Every wheel and pulley of our tracked robot needs an outer end piece that stops the toothed belt from walking off and keeps the wheels' bearings in their bore. Each robot has eight, so 1,600 a year, all the same. Take the wheel's outer face as datum. The bore there is 21.9 mm across, and a bearing's outer ring lies 3.5 mm inside it. In the bore, a washer up to 16 mm across and a screw head 7.6 mm across end just below the face; a key must reach that screw. The wheel has four M3 threads, 8.5 mm deep, on a 33 mm circle. The belt's edge runs 0.5 mm inside the face. Its teeth fill the radii from 25.2 to 27.7 mm, and its back lies beyond. In tight turns it pushes sideways with about 40 N. Dust, rain and sun.

To stop the belt, the flange only has to stand beside the teeth. At 55 mm across, with a 0.5 mm chamfer, it covers them to a radius of 27 mm and stays just under the belt's back.

A pilot of 21.8 mm centres it in the bearing bore. It is 3.4 mm long, so it ends 0.1 mm short of the outer ring and keeps the bearing from creeping out, while the flange still seats on the wheel. The pilot is bored to 18 mm to clear the washer, and an 11 mm hole in the middle lets the key through.

The flange is 3 mm thick. The countersinks for four M3 screws take 1.7 mm of that, the heads lie flush, and 1.3 mm stays under them.

I turn it from 6061-T6, pilot and seat first so that they agree, then the outer face. The screw holes are sunk in a jig. Anodising protects it against weather and the belt's rubbing.

The model, in CadQuery:

```python
"""Wheel cap. Outer flange of every wheel. It seats on z = 0."""

import math
import cadquery as cq

CLEAR = {3: 3.4, 4: 4.5, 5: 5.5, 8: 8.2}  # clearance holes
LEAD_IN = 0.5  # chamfer on both edges of the flange and on the pilot's end
B608 = (8, 22, 7)
WHEEL_D = 55
RIM_T = 3
CAP_HOLE, CAP_SCREW_R, CAP_SCREWS, CAP_PILOT = 11, 16.5, 4, 3.4
SHOULDER_BORE = 19
WHEEL_SEAT = B608[1] - 0.1  # the outer rings are pressed in, and are still tight at 60 C, when the acetal has grown by 0.09


def polar(r, degrees):
    return r * math.cos(math.radians(degrees)), r * math.sin(math.radians(degrees))


CAP_SPOTS = [polar(CAP_SCREW_R, 45 + 360 / CAP_SCREWS * k) for k in range(CAP_SCREWS)]
CAP_SINK = 6.8  # countersink for ISO 10642 M3


def wheel_cap_blank():
    flange = cq.Workplane("XY").circle(WHEEL_D / 2).extrude(RIM_T).edges("%CIRCLE").chamfer(LEAD_IN)
    pilot = (
        cq.Workplane("XY")
        .circle((WHEEL_SEAT - 0.1) / 2)
        .extrude(-CAP_PILOT)
        .faces("<Z")
        .edges()
        .chamfer(LEAD_IN)
    )
    bore = cq.Workplane("XY").circle((SHOULDER_BORE - 1) / 2).extrude(-CAP_PILOT)
    hole = cq.Workplane("XY").circle(CAP_HOLE / 2).extrude(RIM_T)
    return flange.union(pilot).cut(bore).cut(hole)


cap = (
    wheel_cap_blank()
    .faces(">Z")
    .workplane(origin=(0, 0, RIM_T))
    .pushPoints(CAP_SPOTS)
    .cskHole(CLEAR[3], CAP_SINK, 90)
)

result = cap
```
